For transport, a robot of about 355 kg is lifted on two fork tubes that cross under its steel beam, and this part is the seat between tube and beam at each of the four crossings. Each fork tube is held there by two M12 screws from below, 170 mm apart along the beam. The beam's underside is only 5 mm thick. The seat's middle lies 45 mm in from the beam's side, where a cover's lip, 1.5 mm thick, reaches 20 mm in. The robot's weight hangs close to the front pair of seats, so each of those carries about 1.75 kN, and more when a truck jolts. 800 a year.

The lift presses on the seat, and the screws keep the fork tube from slipping or tipping away. In the beam's own wall an M12 screw would find under three turns. A bar 12 mm thick gives it one diameter, nearly seven turns.

Flat bar of S235 is already the right section, so the part is sawn to 200 mm, drilled and tapped in a jig, and welded on. No face needs milling, because a fork tube tolerates a little unevenness.

At 40 mm wide the bar starts 25 mm from the beam's side, 5 mm clear of the cover's lip, and its thickness holds the fork tube well below that lip. The length leaves 15 mm from each thread's centre to the end. The threads run right through, but the beam closes them above, so a screw may enter no more than 12 mm.

The model, in build123d:

```python
"""Fork pad, drawn upside down: z = 0 is the face that is welded to the beam, and the screws enter at z = 12."""

import functools
from typing import NamedTuple
from build123d import *

FORK_PAD, FORK_BOLTS = (200, 40, 12), 170
PITCH = {3: 0.5, 4: 0.7, 5: 0.8, 6: 1.0, 8: 1.25, 10: 1.5, 12: 1.75}
DRILL_POINT = 0.3  # of the diameter
X, Y, Z = Vector(1, 0, 0), Vector(0, 1, 0), Vector(0, 0, 1)
ON = (Align.CENTER, Align.CENTER, Align.MIN)


def frame(point, x_dir=X, z_dir=Z):
    return Plane(Vector(point), x_dir, z_dir).location


def facing(point, way):
    """A frame at the point with Z along way."""
    return frame(point, Y if abs(way.X) > 0.9 else X, way)


def row(count, pitch):
    return [(i - (count - 1) / 2) * pitch for i in range(count)]


class Bore(NamedTuple):
    """A pattern of like holes: each spot is the point where the drill enters and the way it goes."""
    spots: list
    d: float
    depth: float  # at full diameter
    tap: float = 0
    pitch: float = 0
    thread: float = 0  # depth
    flat: bool = False
    sink: float = 0  # diameter of a 90 degree countersink or lead-in
    fit: bool = False  # reamed or bored to H7


def threaded(spots, d, engaged, pitch=None):
    pitch = pitch or PITCH[d]
    thread = round(engaged + 1.5 * pitch, 1)
    return [Bore(spots, round(d - pitch + 0.01, 1), round(thread + 2 * pitch, 1), d, pitch, thread)]


@functools.cache
def cutter(d, depth, tap, pitch, thread, flat, sink, fit):
    mouth = (tap or d) / 2
    rim = [(sink / 2, 0), (mouth, mouth - sink / 2)] if sink else [(mouth, 0)]
    core = [(mouth, -thread), (d / 2, -thread)] if tap else []
    with BuildPart() as tool:
        with BuildSketch(Plane.XZ):
            Polygon((0, 0), (0, -depth - DRILL_POINT * d * (not flat)), (d / 2, -depth), *core[::-1], *rim[::-1], align=None)
        revolve(axis=Axis.Z)
    return tool.part


def drill(bores):
    """Cuts the patterns of holes from the piece that is being built."""
    for bore in bores:
        tool = cutter(*bore[1:])
        with Locations(*[facing(point, -way) for point, way in bore.spots]):
            add(tool, mode=Mode.SUBTRACT)


FORK_PAD_HOLES = threaded([(Vector(x, 0, FORK_PAD[2]), -Z) for x in row(2, FORK_BOLTS)], 12, FORK_PAD[2] + 1)

with BuildPart() as pad:
    Box(*FORK_PAD, align=ON)
    drill(FORK_PAD_HOLES)

result = pad.part
```
